- Carries a drone's camera ball between roll and tilt.
- Datum: ball's centre; x backward along the roll axis, y along the tilt axis, z up.
- Ball: 118 mm across, flats at y = ±50, 0.4 kg. It goes in from the front, wired, and tilts from 45 degrees up to 95 down.
- Tilt motor's turning face: y = 51, four M2.5 threads on an 18 mm circle.
- Other side: a 10 mm pin enters along y. Its 28 mm head is 1.5 mm thick, outer face at y = -58, with three 2.2 mm tapping screws on a 20 mm circle.
- Roll motor's turning face: x = 82, same threads, hollow shaft.
- Fixed stop notch: x = 83 to 86, radius 16 to 20, 60 degrees each side of the top. Roll must stop at 48 degrees.
- A 3 mm lead runs from the ball's +y side to the roll shaft.
- Outdoors; 150 a year.

The ball enters from the front, so the yoke is a C, open forward. Its curved back and small load suit printing; ASA stands sun and weather. It is printed lying flat and painted black.

The back is a band 26 mm high and 4.5 mm thick, 1.5 mm clear of the ball. The cheeks run from y = ±51 to ±58, which clears the flats by 1 mm and sets the pin's head flush.

At the tilt motor the screws are sunk 4 mm, leaving 3 mm under their heads. The pin has a 10.2 mm hole, since a bearing in the ball locates it.

A hub 36 mm across meets the roll motor with a 3 mm wall and an 8 mm hole for the lead. A groove 4 mm wide inside the band keeps the lead off the ball.

On the hub a lug spans 12 degrees each side of the top. In the 60 degree notch it stops at 48.

The part in FreeCAD (millimetres):

```python
"""Yoke."""

from math import atan2, cos, pi, radians, sin, sqrt
import FreeCAD as App
import Part
from FreeCAD import Vector

CORNERS = [(-1, -1), (1, -1), (1, 1), (-1, 1)]
CLEAR = {2.5: 2.9, 3: 3.4, 4: 4.5}
BALL_R = 59
BALL_FLAT = 50
SMALL_MOTOR = (32, 18, 6, 18)
YOKE_GAP, YOKE_R, YOKE_W, YOKE_H, YOKE_CAP, YOKE_HUB = 1, 65, 58, 26, 42, 36
ROLL_X = 82
ROLL_D = 38
ROLL_LUG = (12, 8, 3)
TILT_BEARING, TILT_HEAD = (10, 19, 5), 28  # 6800
PRINT_WALL = 2.5
X, Y = Vector(1, 0, 0), Vector(0, 1, 0)


def square(circle):
    """Four holes on that circle, at 45 degrees."""
    return [(sx * circle / sqrt(8), sy * circle / sqrt(8)) for sx, sy in CORNERS]


def roll_sector(inner, outer, angle):
    """Part of a ring round the roll axis, that many degrees to each side of its top."""
    def at(r, a):
        return Vector(0, r * sin(radians(a)), r * cos(radians(a)))

    return Part.Face(Part.Wire([
        Part.Arc(at(outer, -angle), at(outer, 0), at(outer, angle)).toShape(),
        Part.LineSegment(at(outer, angle), at(inner, angle)).toShape(),
        Part.Arc(at(inner, angle), at(inner, 0), at(inner, -angle)).toShape(),
        Part.LineSegment(at(inner, -angle), at(outer, -angle)).toShape(),
    ]))


def yoke_side(fillet):
    """Round cap and straight arm, with fillets where they meet."""
    def at(x, z):
        return Vector(x, YOKE_W, z)

    cap, half, end = YOKE_CAP / 2, YOKE_H / 2, YOKE_R + 2
    cz = half + fillet
    cx = sqrt((cap + fillet) ** 2 - cz ** 2)
    a = atan2(cz, cx)
    tx, tz = cap * cos(a), cap * sin(a)
    middle = (a + 2.5 * pi) / 2
    mx, mz = cx + fillet * cos(middle), cz + fillet * sin(middle)
    return Part.Face(Part.Wire([
        Part.Arc(at(tx, tz), at(-cap, 0), at(tx, -tz)).toShape(),
        Part.Arc(at(tx, -tz), at(mx, -mz), at(cx, -half)).toShape(),
        Part.LineSegment(at(cx, -half), at(end, -half)).toShape(),
        Part.LineSegment(at(end, -half), at(end, half)).toShape(),
        Part.LineSegment(at(end, half), at(cx, half)).toShape(),
        Part.Arc(at(cx, half), at(mx, mz), at(tx, tz)).toShape(),
    ]))


def tilt_screws():
    return [(10 * cos(radians(a)), 10 * sin(radians(a))) for a in (0, 120, 240)]


inside, lug = BALL_FLAT + YOKE_GAP, roll_sector(SMALL_MOTOR[0] / 2 + 0.6, ROLL_D / 2 + 0.5, ROLL_LUG[0])

yoke = Part.makeSphere(YOKE_R, Vector(0, 0, 0), Y)
yoke = yoke.common(yoke_side(15).extrude(Vector(0, -2 * YOKE_W, 0)))
hub = Part.makeCylinder(YOKE_HUB / 2, 30, Vector(ROLL_X - 30, 0, 0), X)
lug = lug.translated(Vector(ROLL_X - ROLL_LUG[1], 0, 0)).extrude(Vector(ROLL_LUG[1] + ROLL_LUG[2] + 0.3, 0, 0))
yoke = yoke.fuse(hub).fuse(lug).removeSplitter()

# room for the ball
room = Part.makeSphere(BALL_R + YOKE_GAP + 0.5, Vector(0, 0, 0), Y)
room = room.common(Part.makeBox(200, 2 * inside, 200, Vector(-100, -inside, -100)))
yoke = yoke.cut(room)

yoke = yoke.cut(Part.makeCylinder(YOKE_HUB / 2 - PRINT_WALL - 2, 30, Vector(ROLL_X - 3 - 30, 0, 0), X))
yoke = yoke.cut(Part.makeCylinder(SMALL_MOTOR[2] / 2 + 1, 10, Vector(ROLL_X - 3 - 5, 0, 0), X))
for y, z in square(SMALL_MOTOR[3]):
    yoke = yoke.cut(Part.makeCylinder(CLEAR[2.5] / 2, 10, Vector(ROLL_X - 3 - 5, y, z), X))

# groove for the camera's lead, open to the front so that the ball slides in wired
groove = Part.makeCylinder(YOKE_R - 1.6, 4, Vector(0, 0, -2))
groove = groove.common(Part.makeBox(2 * YOKE_R, YOKE_W - 1.5, 4, Vector(-YOKE_R, 0, -2)))
yoke = yoke.cut(groove)

for x, z in square(SMALL_MOTOR[3]):
    yoke = yoke.cut(Part.makeCylinder(CLEAR[2.5] / 2, 10, Vector(x, YOKE_W, z), -Y))
    yoke = yoke.cut(Part.makeCylinder(2.6, 4, Vector(x, YOKE_W, z), -Y))

yoke = yoke.cut(Part.makeCylinder(TILT_BEARING[0] / 2 + 0.1, 10, Vector(0, -YOKE_W, 0), Y))
yoke = yoke.cut(Part.makeCylinder(TILT_HEAD / 2 + 0.2, 1.5, Vector(0, -YOKE_W, 0), Y))
for u, v in tilt_screws():
    yoke = yoke.cut(Part.makeCylinder(0.9, 20, Vector(v, -YOKE_W - 10, -u), Y))

result = yoke.removeSplitter()
Part.show(result)
```
